Please design the holder for an emergency stop button on the side of a field robot. There is one on each side, so 100 a year. Take as datum the point where the button's level axis meets the hull's outer face. The hull has M4 threads 53 mm in front of and behind this point. A cable gland's nut, 6 mm high, sits on the datum itself. The switch needs a 22 mm panel hole; its bezel is 38 mm across but narrows to a 29 mm seat on the panel, its barrel reaches 36 mm behind the panel's front face, and its red head stands 32 mm in front. The head should end about level with the sloping body skirt, which is 76 mm out at the axis and has a window there for the button, 66 mm long. At 45 mm out, the skirt's underside passes 20 mm above the axis. A hand may strike the button with 200 N. Tyres in front and behind throw mud and water at it.

Working back from the skirt, the panel has to stand about 45 mm off the hull. That leaves 3 mm between the switch's barrel and the gland's nut. A hat section does this in one piece: 2 mm S235, laser-cut, bent four times, tumbled to take off sharp edges, and powder-coated.

The hat is 78 mm wide outside, and its two sides stand across the spray from the tyres. It is 36 mm high, which keeps its upper edge 2 mm below the skirt. Top and bottom stay open, so water and mud can fall out.

A 200 N blow passes from the bezel's seat to the two sides, 100 N over a 23.5 mm lever, or 2350 N mm. If the sides gave way like hinges, that would be about 260 MPa across the panel hole, where 13.6 mm of width is left: too much for a yield of 235 MPa. But the sides are one piece with the panel, and the screws keep their feet from spreading. As a frame 76 mm wide and 43 mm high, the hat takes 100 x 23.5 x 52.5 / 76 x 3 / (3 + 2 x 43 / 76) = 1180 N mm at the panel's two bends. The 1170 N mm left at the hole make about 130 MPa. The feet reach 61 mm each way from the axis and have a 4.5 mm hole at 53 mm, clear of the hat for a straight driver.

CAD program (build123d, mm):

```python
"""Stop bracket. Hat section on the hull. Its face stands behind the skirt's window and carries the stop button; its sides keep the tyres' spray off. The brief's datum lies at (225, 0, 314); x points out from the hull, z up."""

from build123d import *

CLEAR = {2.5: 2.9, 3: 3.4, 4: 4.5, 5: 5.5, 6: 6.6, 8: 9}
SHEET, SHEET_R = 2, 2
BAY_X = 223
PANEL_HOLE = 22.4
STOP_Z = 314
STOP_X = 270
STOP_WINDOW = (66, 73, 116)
UNDER = (Align.CENTER, Align.CENTER, Align.MAX)


def figure(corners, plane=Plane.XY):
    """A closed outline. A third number rounds that corner, or chamfers it if it is negative."""
    with BuildSketch(plane) as sketch:
        Polygon(*[c[:2] for c in corners], align=None)
        for x, y, size in (c for c in corners if len(c) == 3 and c[2]):
            corner = sketch.vertices().sort_by_distance((x, y, 0))[0]
            fillet(corner, size) if size > 0 else chamfer(corner, -size)
    return sketch.sketch


def bent_strip(line, thickness, radius, plane):
    """The section of a bent sheet; the metal lies to the left of the line."""
    ways = [(Vector(*b) - Vector(*a)).normalized() for a, b in zip(line, line[1:])]
    near, far = [], []
    for point, before, after in zip(line, [ways[0], *ways], [*ways, ways[-1]]):
        mitre = Vector(-before.Y - after.Y, before.X + after.X) * (thickness / (1 + before.dot(after)))
        turn = before.cross(after).Z
        outer, inner = (0, 0) if abs(turn) < 1e-6 else (radius + thickness, radius) if turn > 0 else (radius, radius + thickness)
        near.append((*point, outer))
        far.append((point[0] + mitre.X, point[1] + mitre.Y, inner))
    return figure(near + far[::-1], plane)


def drilled(diameter, depth):
    Cylinder(diameter / 2, depth, align=UNDER, mode=Mode.SUBTRACT)


def facing(origin, z_dir, x_dir=None):
    return Plane(origin, x_dir=x_dir, z_dir=z_dir).location


STOP_HALF, STOP_H, STOP_EAR = STOP_WINDOW[0] / 2 + 6, 36, 22
STOP_SCREWS = [(s * (STOP_HALF + STOP_EAR - 8), STOP_Z) for s in (-1, 1)]

foot, face, side, ear = BAY_X + SHEET, STOP_X - SHEET, STOP_HALF - SHEET, STOP_HALF + STOP_EAR
with BuildPart() as part:
    extrude(bent_strip([(foot, ear), (foot, side), (face, side), (face, -side), (foot, -side), (foot, -ear)], SHEET, SHEET_R, Plane.XY.offset(STOP_Z)), STOP_H / 2, both=True)
    with Locations(facing((STOP_X, 0, STOP_Z), (1, 0, 0))):
        drilled(PANEL_HOLE, SHEET)
    with Locations(*[facing((foot + SHEET, y, z), (1, 0, 0)) for y, z in STOP_SCREWS]):
        drilled(CLEAR[4], SHEET)

result = part.part
```
